Datum: the axis of a launch tube 75 mm across, with x running forward to the muzzle at 1080.

- Job: one of two supports that hold a flat bed above the tube, one each side of the centreline.
- Bed: 3 mm aluminium, x -230 to 1235. Its underside is 59 mm above the axis at x = 0 and falls 1 degree toward the muzzle. A slot along its centre, open at the front, is 32 mm wide from x = 375 and 50 mm wide from x = 1055.
- Along the centre, a 28 mm wide runner on the aircraft slides between the two supports. Leave it at least 2 mm each side.
- A coupling sleeve surrounds the tube: 100 mm across up to x = -190, then 84 mm up to x = -172.
- Load: a 38 kg aircraft, resting between x = 390 and 1170.
- Tube and bed are weldable aluminium. Outdoor use.
- 40 a year.

Tube and bed are aluminium, so a flat 6061-T6 rail welded to both is the simplest support. It is laser cut from 6 mm plate and powder coated after welding. Being flat, one part serves both sides.

The rail runs from x = -190 to 1050. The pair stand with inner faces 34 mm apart, which leaves the runner 3 mm each side. At that spacing the rail's inner lower edge meets the tube 33.4 mm above its axis. The top edge falls 1 degree with the bed, so the rail is only about 7 mm high at its front end.

Three arches leave feet 45, 50 and 630 mm long. The long foot, x = 420 to 1050, lies under most of the aircraft's resting length. The rearmost arch lifts the rail over the coupling sleeve, which a straight foot would hit. An 8 mm strip remains above each arch to hold the bed.

The model, in CadQuery:

```python
"""Bed rail, drawn lying flat: x along the tube, y up from the tube's axis, z through the plate."""

import math
import cadquery as cq

BARREL_D = 75
BED_T = 3
BED_RISE = 62
BED_PITCH = 1
BED_RAIL_Y, BED_RAIL_X, BED_ARCHES = 20, (-190, 1050), ((-200, -10), (35, 125), (175, 420))
PLATE_T = 6


def cos(degrees):
    return math.cos(math.radians(degrees))


def tan(degrees):
    return math.tan(math.radians(degrees))


foot = math.sqrt((BARREL_D / 2) ** 2 - (BED_RAIL_Y - PLATE_T / 2) ** 2)
top = lambda x: BED_RISE - BED_T / cos(BED_PITCH) - x * tan(BED_PITCH)
rail = (
    cq.Workplane("XY")
    .polyline([(x, foot) for x in BED_RAIL_X] + [(x, top(x)) for x in BED_RAIL_X[::-1]])
    .close()
    .extrude(PLATE_T)
)
for start, end in BED_ARCHES:
    arch = (
        cq.Workplane("XY")
        .polyline([(start, foot - 1), (end, foot - 1), (end - 8, top(end - 8) - 8), (start + 8, top(start + 8) - 8)])
        .close()
        .extrude(PLATE_T)
    )
    rail = rail.cut(arch)

result = rail
```
